One of the three link balls on the outer ring of a model helicopter's swashplate has a second job: it keeps the ring from turning with the rotor.

Measured outward from the ball's centre:
- it screws into an M1.4 thread, 2.2 mm deep, whose face is 2.8 mm inward
- a snap-on link socket for a 3.5 mm ball, 1.6 mm thick, has to go on from outside
- a fixed upright guide with a 1.7 mm slot stands from 3.3 to 5.7 mm outward
- the ring slides up and down and tilts up to 13°, and the slot must stay engaged throughout
- the link pushes or pulls with up to 12 N, across the stud

3,000 a year, used outdoors.

I put both jobs in one turned piece: thread, shoulder, 3.5 mm ball, and a 1.5 mm pin that runs on through the guide. The pin has 0.2 mm of play in the slot and is thin enough for the link's socket to pass over. At 13° of tilt the slot's outer face is about 6.3 mm from the ball's centre; the pin reaches 10 mm, so it can't drop out. The other balls' 1.3 mm key socket is 1.5 mm over its corners and won't fit in a 1.5 mm pin, so the stud is turned in by the pin itself.

The 2.7 mm shoulder takes the tipping load. 12 N at 2.8 mm, held over 1.35 mm, pulls the 1.0 mm thread relief with 25 N, or 32 MPa. Stainless 303 turns freely and doesn't rust.

The part in OpenSCAD (millimetres):

```openscad
// Guide ball.

$fn = 96;

M1_4 = 1.4;
BALL_D = 3.5;
BALL_STAND = 2.8;
BALL_THREAD = 2.2;
GUIDE_PIN = [1.5, 10];

BALL_TIP = -BALL_STAND - BALL_THREAD;
BALL_RELIEF = -BALL_STAND - 0.8;

// Revolves points (diameter, z), listed from low to high.
module turned(outside) {
    low = outside[0][1];
    high = outside[len(outside) - 1][1];
    rotate_extrude()
        polygon([
            [0, low],
            for (p = outside) [p[0] / 2, p[1]],
            [0, high]
        ]);
}

function hole(d, z0, z1) = [[d, z0], [d, z1]];

// The points of a turned outline that lie on a link ball, from z0 up to z1.
function on_ball(z0, z1, steps = 48) =
    let (a0 = asin(2 * z0 / BALL_D), a1 = asin(2 * z1 / BALL_D))
    [for (i = [0 : steps])
        let (a = a0 + (a1 - a0) * i / steps)
        [BALL_D * cos(a), BALL_D / 2 * sin(a)]];

BALL_FOOT = [
    [1, BALL_TIP],
    [M1_4, BALL_TIP + 0.2],
    [M1_4, BALL_RELIEF],
    each hole(1, BALL_RELIEF, -BALL_STAND),
    [2.7, -BALL_STAND],
    [2.7, -2.3],
    [2.1, -1.95]
];
GUIDE_BALL = [
    each BALL_FOOT,
    each on_ball(-1.4, 1.55),
    [GUIDE_PIN[0], 1.6],
    GUIDE_PIN
];

turned(GUIDE_BALL);
```
